An insulated inverter module needs a plate that carries its circuit and passes 1000 W into a flat heat sink. From the plate's centre, x across and y along, its top takes two alumina tiles on solder fields 52 mm wide and 35 mm long at y = ±19 mm, four steel bushings for M6 screws at x = ±24, y = ±46.5 mm (7.46 mm spigots pressed in 2 mm deep, 9.6 mm shoulders, 5 Nm), and two 2.8 mm pegs, 1.2 mm long, at x = ±10.5, y = 48.3 mm. It fits a housing rebate of 59.8 x 104.8 mm with 5.9 mm corners, sealed by a bead (57.4 x 102.4 mm inside, stepping in round the screws) and filled with liquid gel; it may weigh 200 g, is soldered at 240 °C, works from −40 to 125 °C, and 200,000 are needed a year.

The plate is copper: spread over both solder fields, 1000 W loses 1000 × 0.003 / (390 × 0.00364) = 2 K in 3 mm. It weighs about 160 g, and a fourth millimetre would add 54 g and break the limit.

I blank it from hard strip, 59.4 x 104.4 mm, which leaves 0.2 mm a side in the rebate. A screw pulls 5 / (0.2 × 0.006) = 4.2 kN, so the bushing's 29 mm² shoulder presses at 145 MPa, against about 250 MPa yield.

The 6.4 mm holes have only 2 mm of copper outside them at the corners, so they are drilled. Counterbores of 7.4 mm grip the spigots by 0.06 mm. They are 2.3 mm deep, so the shoulder seats before the spigot. The 3 mm peg holes stop at 1.5 mm, and gel cannot leak through.

The plate is drawn flat, as mounted. The press first bows it 0.35 mm convex, because soldering takes most of that back. Nickel plating follows.

The model, in CadQuery:

```python
"""Baseplate. Flat, as it lies on its heat sink."""

import cadquery as cq

LENGTH = 106.4
WIDTH = 61.4
FIX_X, FIX_Y, FIX_D = 48, 93, 6.4
PLATE_T, PLATE_INSET, PLATE_R = 3, 1, 7
PLATE_W, PLATE_L = WIDTH - 2 * PLATE_INSET, LENGTH - 2 * PLATE_INSET
SEAT_D = 7.4
SEAT_H = 2.3
TOWER_L = 9.8
TOWER_Y = (LENGTH - TOWER_L) / 2
GATE_TAB_X, SENSE_TAB_X = 13.5, 7.5
PEG_HOLE_D = 3
PEG_HOLE_H = 1.5
HEAD_X = (GATE_TAB_X + SENSE_TAB_X) / 2
HEADS = [(x, TOWER_Y) for x in (-HEAD_X, HEAD_X)]

result = (
    cq.Workplane("XY")
    .box(PLATE_W, PLATE_L, PLATE_T, centered=(True, True, False))
    .edges("|Z")
    .fillet(PLATE_R)
    .faces(">Z")
    .workplane(origin=(0, 0, PLATE_T))
    .rarray(FIX_X, FIX_Y, 2, 2)
    .cboreHole(FIX_D, SEAT_D, SEAT_H)
    .faces(">Z")
    .workplane(origin=(0, 0, PLATE_T))
    .pushPoints(HEADS)
    .hole(PEG_HOLE_D, PEG_HOLE_H)
)
```
